This body joins a female 1 inch NPT port to a KF25 vacuum flange. 2,000 are needed a year. Axial positions count from the sealing face.

- Flange, ISO 2861: 40 mm across, 3 mm edge, 15° back; recess 26.2 mm by 2.5 mm deep.
- The clamp has a 32 mm bore and reaches 6.05 mm.
- The far end, at 45 mm at most, carries a 1-11.5 NPT male thread: pitch diameter 30.83 mm at the tip, height 1.77 mm, taper 1:16, pipe 33.4 mm. The port's face may travel 16.8 mm from the tip.
- Wrench: 1 5/16, 1 7/16 or 1 1/2 inch open-end, 70° swing, 90 N m. It wedges the thread with about 29 MPa of radial pressure.
- Gas passage: at least 20 mm.
- Vacuum to 1e-3 Torr, -20 to 150 °C, water and alcohol, autoclave at 121 °C; no chlorides.

Wedging in the port sets the wall. A 22.5 mm bore leaves 3.3 mm under the thread's root at the tip, and 29 MPa outside becomes about 140 MPa at the bore, under half the yield of cold-drawn 304. That steel also stands the steam and alcohol.

I turn the body from round bar, because a 40 mm flange won't come out of 1 7/16 inch hexagon bar. The root keeps full depth for 18 mm, past the 16.8 mm needed, and runs out within one more turn.

A 70° swing calls for six flats. At 36.4 mm they suit the 1 7/16 inch wrench and stand clear of the 33.4 mm collar; their ends run out into 45° bevels, which frees the cutter. The hexagon starts 8.5 mm from the sealing face, 2.4 mm beyond the clamp, and the 30 mm neck passes its bore. Total length is 40 mm.

Finishing the flange after milling protects its face.

CAD program (CadQuery, mm):

```python
"""Adapter."""

import cadquery as cq
from math import atan, ceil, cos, degrees, radians, tan

LENGTH = 40
BORE_D = 22.5
EDGE_BREAK = 0.2  # on both edges of the rim and at each mouth
CORNER_R = 0.4  # in the neck and the recess
FLANGE_D = 40
RIM_T = 3
BACK_ANGLE = 15
RECESS_D = 26.2
RECESS_DEPTH = 2.5
NECK_D = 30  # wider than the standard's 28 tube; it passes a clamp's 32 bore
NECK_Z = RIM_T + (FLANGE_D - NECK_D) / 2 * tan(radians(BACK_ANGLE))
PIPE_D = 33.4
PITCH = 25.4 / 11.5
TAPER = 1 / 16  # on the diameter
TIP_PITCH_D = 30.83
THREAD_ANGLE = 60
THREAD_H = 0.8 * PITCH
ROOT_FLAT = 0.038 * PITCH
THREAD_L = 18  # at the root, for the standard's 17.34: three wrench turns in a basic port, two in the deepest
RUN_OUT = PITCH  # one more turn, in which the groove vanishes in the collar
RUN_OUT_RISE = 2  # under 45 degrees, and clear of the hexagon's bevel
TIP_BEVEL = 1.8
TIP_CREST_D = TIP_PITCH_D + THREAD_H
TIP_ROOT_D = TIP_PITCH_D - THREAD_H
TAPER_L = (PIPE_D - TIP_CREST_D) / TAPER  # the crests reach the pipe's diameter here
HEX_AF = 36.4
HEX_Z = 8.5
HEX_L = 11.5  # ends where the thread has run out
HEX_TOP = HEX_Z + HEX_L
HEX_BEVEL = (FLANGE_D - PIPE_D) / 2  # 45 degrees at both ends


def root_r(from_tip):
    """Radius of the thread's root: along the taper, then rising through the run-out."""
    past = max(from_tip - THREAD_L, 0)
    return (TIP_ROOT_D + (from_tip - past) * TAPER) / 2 + RUN_OUT_RISE * past / RUN_OUT


def rings(*places):
    """Filter for the circular edges of the given diameters and heights."""
    return lambda e: e.geomType() == "CIRCLE" and any(
        abs(2 * e.radius() - d) < 1e-4 and abs(e.Center().z - z) < 1e-4 for d, z in places
    )


# Turned outside: flange, neck, hexagon blank, collar, taper and tip bevel
section = (
    cq.Sketch()
    .polygon(
        [
            (0, 0),
            (FLANGE_D / 2, 0),
            (FLANGE_D / 2, RIM_T),
            (NECK_D / 2, NECK_Z),
            (NECK_D / 2, HEX_Z),
            (PIPE_D / 2, HEX_Z),
            (FLANGE_D / 2, HEX_Z + HEX_BEVEL),
            (FLANGE_D / 2, HEX_TOP - HEX_BEVEL),
            (PIPE_D / 2, HEX_TOP),
            (PIPE_D / 2, LENGTH - TAPER_L),
            ((TIP_CREST_D + TIP_BEVEL * TAPER) / 2, LENGTH - TIP_BEVEL),
            (TIP_CREST_D / 2 - TIP_BEVEL, LENGTH),
            (0, LENGTH),
            (0, 0),
        ]
    )
    .vertices(cq.selectors.BoxSelector((NECK_D / 2 - 1, NECK_Z - 1, -1), (NECK_D / 2 + 1, HEX_Z + 1, 1)))
    .fillet(CORNER_R)
    .reset()
)
adapter = cq.Workplane("XZ").placeSketch(section).revolve(360, (0, 0, 0), (0, 1, 0))

# Wrench flats
flats = (
    cq.Workplane("XY", origin=(0, 0, HEX_Z))
    .circle(FLANGE_D)
    .polygon(6, HEX_AF / cos(radians(30)))
    .extrude(HEX_L)
)
adapter = adapter.cut(flats)

# Gas passage, and the recess for the centering ring
adapter = adapter.faces("<Z").workplane(origin=(0, 0, 0)).cboreHole(BORE_D, RECESS_D, RECESS_DEPTH)

# Round the recess's corner; break both edges of the rim and the three mouths
adapter = adapter.edges().filter(rings((RECESS_D, RECESS_DEPTH))).fillet(CORNER_R)
adapter = (
    adapter.edges()
    .filter(
        rings(
            (FLANGE_D, 0),
            (FLANGE_D, RIM_T),
            (RECESS_D, 0),
            (BORE_D, RECESS_DEPTH),
            (BORE_D, LENGTH),
        )
    )
    .chamfer(EDGE_BREAK)
)

# Right-hand taper thread, from its run-out in the collar out past the tip; each turn laps the next
depth = THREAD_H + 0.05
mouth = ROOT_FLAT + 2 * depth * tan(radians(THREAD_ANGLE / 2))
for turn in range(ceil((THREAD_L + RUN_OUT) / PITCH) + 1):
    from_tip = THREAD_L + RUN_OUT - turn * PITCH
    r, z = root_r(from_tip), LENGTH - from_tip
    cone = atan((root_r(from_tip - PITCH) - r) / PITCH)
    slant = PITCH / cos(cone)  # makeHelix measures along the cone's side
    path = cq.Wire.makeHelix(slant, 1.001 * slant, r, center=cq.Vector(0, 0, z), angle=degrees(cone))
    groove = (
        cq.Workplane("XZ")
        .polyline(
            [
                (r, z - ROOT_FLAT / 2),
                (r + depth, z - mouth / 2),
                (r + depth, z + mouth / 2),
                (r, z + ROOT_FLAT / 2),
            ]
        )
        .close()
        .sweep(path, isFrenet=True)
    )
    adapter = adapter.cut(groove)

result = adapter
```
